- Job: hold a rubber pipette adapter and a disc filter on the front of a pipette controller, and come off by hand to change the filter.
- Datum: the plane where it meets the housing; distances run towards the tip, all on one axis.
- Housing: round rim, Ø42.7 outside, at 0. Inside it a female thread 35 x 2, 7 deep behind the plane.
- Filter: Ø29, from 0 to 5.
- Adapter: from 4.7 to 59.2 before squeezing. Lower end Ø15 with a 9.9 opening; three grip ribs of Ø18.9, 19.5 and 20.0, at 1.5, 11.5 and 21.5 from that end.
- Pipettes up to Ø8 pass through the tip, pushed with 20 N.
- Gloved fingers turn it with up to 500 N mm; off in four turns or fewer.
- Autoclaved at 121 °C for 20 minutes.
- 20,000 a year.

The autoclave decides the material: polypropylene stands 121 °C and moulds well. The thread is 6 mm long, so at 2 mm pitch the cone is off in three turns. It is moulded in, on a wall of 2.65 mm between the filter's bore and the crests.

The tube tapers from 24.4 to 22 mm outside with a 1.8 mm wall. That taper is also the draft for the core. Inside, the bore squeezes the adapter's ribs by about 0.25 a side. An end lip 1.8 thick, with an 11.6 mm hole, supports the adapter and lets the pipette through.

The dimples in the 42.5 mm collar are centred 16.7 mm from the axis. There 500 N mm needs 500 / 16.7 = 30 N around the axis, so twelve dimples give wet gloves a hold. The collar is cored out behind the thread to keep its wall from sinking. Its outer rim meets the housing and limits the squeeze on the rubber.

The part in CadQuery (millimetres):

```python
"""Nose cone. Z is its axis: it meets the housing at Z = -11 (COLLAR_Z), and the tip points to -Z."""

import cadquery as cq

PLAY = 0.2
COLLAR_Z = -11
NOSE_L, NOSE_D, NOSE_ROOT_D, NOSE_WALL, COLLAR_D, COLLAR_R, DIMPLES = 72, 22, 24.4, 1.8, 42.5, 24.5, 12
THREAD_D = 35
THREAD_L = 6
FILTER_D = 29


def turned(*profile):
    """A solid about Z from (radius, z) corners."""
    return cq.Workplane("XZ").polyline(profile).close().revolve(360, (0, 0, 0), (0, 1, 0))


def dimple(length, d):
    """An ellipsoid along X."""
    return (
        cq.Workplane("XZ")
        .moveTo(-length / 2, 0)
        .ellipseArc(length / 2, d / 2, 180, 360, sense=1)
        .close()
        .revolve(360, (0, 0, 0), (1, 0, 0))
    )


thread, top, floor = THREAD_D / 2, COLLAR_Z + THREAD_L, NOSE_WALL - NOSE_L
collar = cq.Workplane(origin=(0, 0, COLLAR_Z)).circle(COLLAR_D / 2).extrude(-COLLAR_R)
cone = (
    cq.Workplane()
    .sphere(COLLAR_R)
    .intersect(collar)
    .union(turned((0, -NOSE_L), (NOSE_D / 2, -NOSE_L), (NOSE_ROOT_D / 2, -18), (thread, -14), (thread, top - 0.6), (thread - 0.6, top), (0, top)))
)
cone = cone.faces("<Z").edges().fillet(0.8)
# the ring where the nose meets the round collar
cone = cone.edges(cq.selectors.BoxSelector((-1, -1, -22.5), (1, 1, -20))).fillet(7)

cutter = dimple(16, 9).translate((0, 0, -COLLAR_R - 3.5)).rotate((0, 0, 0), (0, 1, 0), -43)
for i in range(DIMPLES):
    cone = cone.cut(cutter.rotate((0, 0, 0), (0, 0, 1), -7 + i * 360 / DIMPLES))

cone = cone.cut(
    turned((0, -NOSE_L), (5.8, -NOSE_L), (6, floor), (NOSE_D / 2 - NOSE_WALL, floor), (NOSE_ROOT_D / 2 - NOSE_WALL, -22), (11.5, -19.5), (FILTER_D / 2 + PLAY, -16.5),
           (FILTER_D / 2 + 0.35, top), (0, top))
)
cone = cone.cut(
    turned((thread, 0), (thread + 0.1, -2.6), (thread + 1.1, -2.6), (thread + 2, 0)).translate((0, 0, COLLAR_Z))
)  # cores out the collar

result = cone
```
